Cables enter the robot's base at the back and pass the waist motor on both sides. They must be held beside it, so that twist from the moving joints never reaches the connector. Please design the holder, one shape for both sides, 400 a year.

Take the base's floor and its fore-and-aft middle plane as datums. On each side the cables lie one above the other, from 26.5 to 51.5 mm up. They are 3.5 to 4.8 mm thick, and their inner sides are 40.5 mm from the middle plane. The wall of the base is at 47 mm. A nylon tie, 3.6 × 1.2 mm, goes round them.

The motor stands between the two stacks and is 60 mm wide, but only Ø50 below a height of 22 mm. The floor has two M3 threads on each side, 31.5 mm from the middle plane and 9 mm apart, centred on the motor axis.

There are 10.5 mm between the motor and the cables, and the cables fill nearly all the room to the wall. So the holder has to be thin and stand on the motor's side. I take 1.5 mm stainless 304, laser cut and bent once into an L.

The upright is 16 mm wide and 51.5 mm high. Its back touches the cables, and its top is level with the highest one. A slot of 5 × 3.5 mm ends at 26.5 mm, just under the lowest. The tie goes through it and over the top edge, round 25 mm of steel and the whole stack. Outside the thickest cable it still clears the wall by 0.5 mm.

The foot is 14 mm deep and points toward the motor, where the narrow lower end leaves room for screw heads. Its two 3.4 mm holes lie 9 mm from the back, clear of the bend. The free corners are rounded to 2 mm.

The part in CadQuery (millimetres):

```python
"""Base bracket.

The origin lies on the base's floor under the back of the upright, 40.5 mm from the middle plane.
x runs along the cables, z is up, and the foot points to -y, toward the motor.
"""

import cadquery as cq

CLEARANCE = {2.5: 2.9, 3: 3.4, 4: 4.5, 5: 5.5, 6: 6.6}
# bar: the heights of the upright that a tie goes round; ties and screws: their x
length, (low, top), ties, screws = 16, (26.5, 51.5), (0,), (-4.5, 4.5)
BRACKET_T, BRACKET_FOOT, BRACKET_HOLES_Y, BRACKET_CORNER, TIE_SLOT = 1.5, 14, -9, 2, (5, 3.5)

half = length / 2
bracket = (
    cq.Workplane("YZ")
    .moveTo(-BRACKET_FOOT, 0)
    .lineTo(-2 * BRACKET_T, 0)
    .tangentArcPoint((0, 2 * BRACKET_T), relative=False)
    .lineTo(0, top)
    .lineTo(-BRACKET_T, top)
    .lineTo(-BRACKET_T, 2 * BRACKET_T)
    .tangentArcPoint((-2 * BRACKET_T, BRACKET_T), relative=False)
    .lineTo(-BRACKET_FOOT, BRACKET_T)
    .close()
    .extrude(half, both=True)
    .edges("(|Y and >Z) or (|Z and <Y)")
    .fillet(BRACKET_CORNER)
)

tie_slots = (
    cq.Workplane("XZ")
    .pushPoints([(x, low - TIE_SLOT[1] / 2) for x in ties])
    .rect(*TIE_SLOT)
    .extrude(BRACKET_T)
    .edges("|Y")
    .fillet(0.5)
)
screw_holes = (
    cq.Workplane("XY")
    .pushPoints([(x, BRACKET_HOLES_Y) for x in screws])
    .circle(CLEARANCE[3] / 2)
    .extrude(BRACKET_T)
)

result = bracket.cut(tie_slots).cut(screw_holes)
```
